- Needed: 2,000 a year, to hold the elbow joint at the end of a robot arm's upper tube.
- All positions are from the elbow axis, with x pointing back toward the tube.
- The tube's end is at x = 32.5 mm: 24 mm square, four M3 threads at ±8 × ±8 mm. Leads pass through it in a grommet for a 12 mm hole.
- Horn and idler disc, 20 mm across, face outward 25 mm each side of the middle. Threads lie on 14 mm circles: four M3 in the horn, four M2.5 in the idler. A middle screw on each side goes in after the bracket; its head is up to 5.7 mm across and stands up to 1.65 mm out from the face.
- The forearm between them is 20 mm deep and 47.2 mm wide over its screw heads. It folds 130° either way from straight.
- Load: 1.96 N·m about the axis at stall.

Folding decides the shape. At 130° the forearm comes back to within 50° of the tube, so whatever joins the joint's two sides must stay out of its path.

A plain U does this: 2 mm 5052-H32 sheet, laser-cut, with both legs bent up. Its web lies on the tube's end, with the inner face 30.5 mm from the axis. Where the folded forearm crosses the web's edge, 12.5 mm off the centreline, it reaches only 23.5 mm, so 7 mm stay free.

The legs are 50 mm apart inside, which leaves 1.4 mm beside the forearm's screw heads. They are straight, since the folded forearm needs this width to within 7 mm of the web. Their 25 mm width gives the 20 mm horn and idler a full seat, and the ends are rounded about the axis.

One leg has holes for M3, the other for M2.5. Each has a 6.5 mm centre hole, through which the joint's middle screw goes in and in which its head, up to 5.7 mm across, then sits.

CAD program (build123d, mm):

```python
"""Elbow bracket."""

from math import cos, radians, sin
from build123d import *

SHEET, BEND_R = 2, 2
CLEAR = {2: 2.2, 2.5: 2.7, 3: 3.3, 4: 4.4}
HORN_TOP = 25
HORN_R = 7
HORN_HOLES = [(HORN_R, 0), (-HORN_R, 0), (0, HORN_R), (0, -HORN_R)]
CENTRE_HOLE, SPARE_HOLE = 6.5, 2
UPPER_ARM = 105
TIE_HOLE = 3
FORK_W, FORK_MID = 25, HORN_TOP + SHEET / 2
SHOULDER_WEB = 44.5
ELBOW_TIE = 23
TUBE_L = 28
TUBE_PORT = 8
TUBE_HOLES = [(a * TUBE_PORT, b * TUBE_PORT) for a in (-1, 1) for b in (-1, 1)]
CABLE_HOLE = 12
ELBOW_WEB = UPPER_ARM - SHOULDER_WEB - TUBE_L


def both_sides(half):
    return [(x, -y) for x, y in half] + half[::-1]


ELBOW_LINE = both_sides([(-FORK_W / 2, FORK_MID), (ELBOW_WEB - SHEET / 2, FORK_MID)])


def polar(r, angle):
    return r * cos(radians(angle)), r * sin(radians(angle))


def diagonals(r):
    return [polar(r, 45 + 90 * k) for k in range(4)]


def bent_section(line):
    with BuildSketch() as section:
        with BuildLine():
            FilletPolyline(*line, radius=BEND_R + SHEET / 2)
        trace(line_width=SHEET)
    return section.sketch


def hub_holes():
    """Four screws into a horn or idler, four spare holes, and the way to the centre screw."""
    with BuildSketch() as holes:
        Circle(CENTRE_HOLE / 2)
        with Locations(*HORN_HOLES):
            Circle(CLEAR[2.5] / 2)
        with Locations(*diagonals(HORN_R)):
            Circle(SPARE_HOLE / 2)
    return holes.sketch


def horn_holes():
    """The leg on the horn's side takes M3 screws."""
    with BuildSketch(Plane.XZ.offset(-HORN_TOP)) as holes:
        with Locations(*HORN_HOLES):
            Circle(CLEAR[3] / 2)
    return holes.sketch


line = ELBOW_LINE
web = ELBOW_WEB
tie = ELBOW_TIE

with BuildPart() as bracket:
    with BuildSketch():
        add(bent_section(line))
    extrude(amount=FORK_W / 2, both=True)
    with BuildSketch(Plane.XZ):
        Circle(FORK_W / 2)
        Rectangle(web, FORK_W, align=(Align.MIN, Align.CENTER))
        add(hub_holes(), mode=Mode.SUBTRACT)
        with Locations((tie, 0)):
            Circle(TIE_HOLE / 2, mode=Mode.SUBTRACT)
    extrude(amount=FORK_MID + SHEET, both=True, mode=Mode.INTERSECT)
    extrude(horn_holes(), amount=-SHEET, mode=Mode.SUBTRACT)
    with BuildSketch(Plane.YZ.offset(web)):
        Circle(CABLE_HOLE / 2)
        with Locations(*TUBE_HOLES):
            Circle(CLEAR[3] / 2)
    extrude(amount=-SHEET, mode=Mode.SUBTRACT)

result = bracket.part
```
